- The surface that a 29 mm ball rolls on in a foosball table.
- Datum: centre of the field.
- Side boards: inner faces 352 mm apart, each with a groove 4.5 mm wide and 4 mm deep.
- Goal walls: faces 582 mm apart, with grooves 4.5 mm wide and 4.5 mm deep. Each has a mouth 122 mm wide in the middle.
- Goal boxes: 121 mm wide, standing up behind each mouth. The ball must drop into them 287 mm from the datum.
- Supports below: two cross braces, 97 mm either side of the datum, and the tops of the four legs, near the corners.
- The players' feet pass 3.3 mm above the surface.
- A hand may press anywhere with 100 N.
- It slides in from one side during assembly. One per table, 30,000 a year, for dry rooms.

A flat, smooth, cheap-to-cut sheet is wanted, so I take 4 mm MDF, routed to outline and painted green. It slides in 4.5 mm grooves with 0.5 mm to spare.

The outline is 359 x 590 mm. It reaches 3.5 mm into each side groove and 4 mm into each goal wall, and stops 0.5 mm short of every groove's bottom, so the cabinet closes on its own joints and not on the field.

At each goal a notch 126 mm wide cuts the end back by 8 mm, to the line where the ball must drop. It clears the goal box by 2.5 mm a side. The router leaves 2 mm radii in its corners.

The braces leave bays of 194 mm. I estimate 3 mm of sag and 7.5 MPa under a 100 N hand, still to be tested.

The model, in OpenSCAD:

```openscad
// Playfield. Its ends reach into the goal walls' grooves, and are notched back to the goal line for the goal boxes.

$fn = 96;

WIDTH = 370;
SIDE_T = 9;
INSIDE = WIDTH - 2 * SIDE_T;
FIELD_L = 582;
FIELD_T = 4;  // the field and the grooves that trap it
GROOVE = 4;
WALL_GROOVE = 4.5;
FIT = 0.5;
MOUTH_W = 122;
GOAL_LINE = FIELD_L / 2 - 4;  // where the field ends in a goal's mouth
WALL_L = INSIDE + 2 * (GROOVE - FIT);
FIELD_END = FIELD_L / 2 + WALL_GROOVE - FIT;
NOTCH_W = MOUTH_W + 4;
NOTCH_R = 2;

module notches() {
    for (y = [-FIELD_END, FIELD_END])
        translate([0, y])
            offset(r = NOTCH_R)
                square([NOTCH_W - 2 * NOTCH_R, 2 * (FIELD_END - GOAL_LINE) - 2 * NOTCH_R], center = true);
}

module field() {
    translate([0, 0, -FIELD_T])
        linear_extrude(FIELD_T)
            difference() {
                square([WALL_L, 2 * FIELD_END], center = true);
                notches();
            }
}

field();
```
